Air and dust rise from a robot vacuum's mouth and must turn backward into its dust bin. Design the passage. Millimetres: x from the middle, y forward of the robot's centre, z above the floor.
- Below: a flat curb at z 19, open over x ±36, y 23.6 to 39.5. Screw bosses at (±43, 27), for thread-forming screws 3 x 8.
- Behind: a port 60 wide and 18 high, centred at z 46, in a wall whose face is at y 20.9 there and leans 3° forward toward the top. A foam frame, 65 x 23 and 3 thick, seals against it in a 2.2 gap.
- Room: a battery bay from y 44, a deck at z 65, and leads beyond y 38 above z 58.
- Suction up to 2,000 Pa; grit, fluff and damp.
- 100,000 a year.

The passage should be hardly tighter than its port, 60 x 18 = 1,080 mm². Inside, the foot is 72 mm wide and nearly 16 mm deep, about 1,140 mm². At the port's lower edge about 1,030 mm² are left, within 5 percent of the port.

The front wall bends into the roof with a 13 mm radius. It turns the air toward the port and leaves the corner free for the leads. The rear face leans 3° like the wall it faces, so the gap is 2.2 mm all over and the foam is squeezed evenly.

2,000 Pa on the front wall makes about 6 N, which 2 mm of ABS carries easily. Two ears at the foot take the screws and hold the open edge down on the curb.

It is injection moulded, open at the bottom, with 1 degree of draft. One slide forms the port. Rounded inside corners leave fluff less to cling to.

CAD program (CadQuery, mm):

```python
"""Duct."""

import math
import cadquery as cq

WALL = 2.0
DRAFT = 1.0
CORNER_R = WALL / 2
BIG_CLEAR = 3.4
SEAM = 66
DECK = 68
CURB = 19
WELL_L = 66
WELL_Y = -13
WELL_DRAFT = 3
PORT_W = 60
PORT_H = 18
PORT_Z = 46
SEAL_GAP = 2.2
DUCT_HALF, DUCT_FRONT, DUCT_TOP, DUCT_SCREWS = 38, 41.4, 61, ((-43, 27), (43, 27))


def tan(degrees):
    return math.tan(math.radians(degrees))


def well_y(side, out, z):
    """Where the inside of the dust bin's well lies at height z, moved outward by out: its front wall (1), which has the port, or its rear wall (-1)."""
    return WELL_Y + side * (WELL_L / 2 + out - (DECK - z) * tan(WELL_DRAFT))


def port():
    depth = well_y(1, WALL + SEAL_GAP + WALL, DUCT_TOP)
    return (
        cq.Workplane("XZ", origin=(0, depth, 0))
        .center(0, PORT_Z)
        .rect(PORT_W, PORT_H)
        .extrude(depth)
        .edges("|Y")
        .fillet(2)
    )


def side(inset, low):
    top, face = DUCT_TOP - inset, WALL + SEAL_GAP + inset
    return (
        cq.Workplane("YZ")
        .polyline([
            (well_y(1, face, low), low),
            (DUCT_FRONT - inset + (CURB - low) * tan(DRAFT), low),
            (DUCT_FRONT - inset - (top - CURB) * tan(DRAFT), top),
            (well_y(1, face, top), top),
        ])
        .close()
        .extrude(50, both=True)
        .edges("|X").edges(">Z").edges(">Y")
        .fillet(13 - inset)
    )


def hood(inset, low, r):
    """The side view between drafted ends, rounded everywhere but at its open bottom."""
    ends = (
        cq.Workplane("XY", origin=(0, 30, low))
        .rect(2 * (DUCT_HALF - inset), 60)
        .extrude(DUCT_TOP + 1 - low, taper=DRAFT)
    )
    return (
        side(inset, low)
        .intersect(ends)
        .faces("<X or >X or <Y")
        .edges()
        .edges("not <Z")
        .fillet(r)
    )


room = hood(WALL, CURB - 1, CORNER_R)

lugs = (
    cq.Workplane("XY", origin=(0, DUCT_SCREWS[0][1], CURB))
    .slot2D(DUCT_SCREWS[1][0] - DUCT_SCREWS[0][0] + 2 * 3.6, 2 * 3.6)
    .extrude(WALL, taper=DRAFT)
)
screws = cq.Workplane("XY").pushPoints(DUCT_SCREWS).circle(BIG_CLEAR / 2).extrude(SEAM)

duct = (
    hood(0, CURB, CORNER_R + 0.5)
    .union(lugs)
    .edges("|Y")
    .filter(lambda e: abs(e.Center().z - (CURB + WALL)) < 0.01)
    .fillet(CORNER_R)
    .cut(room)
    .cut(screws)
    .cut(port())
)

result = duct
```
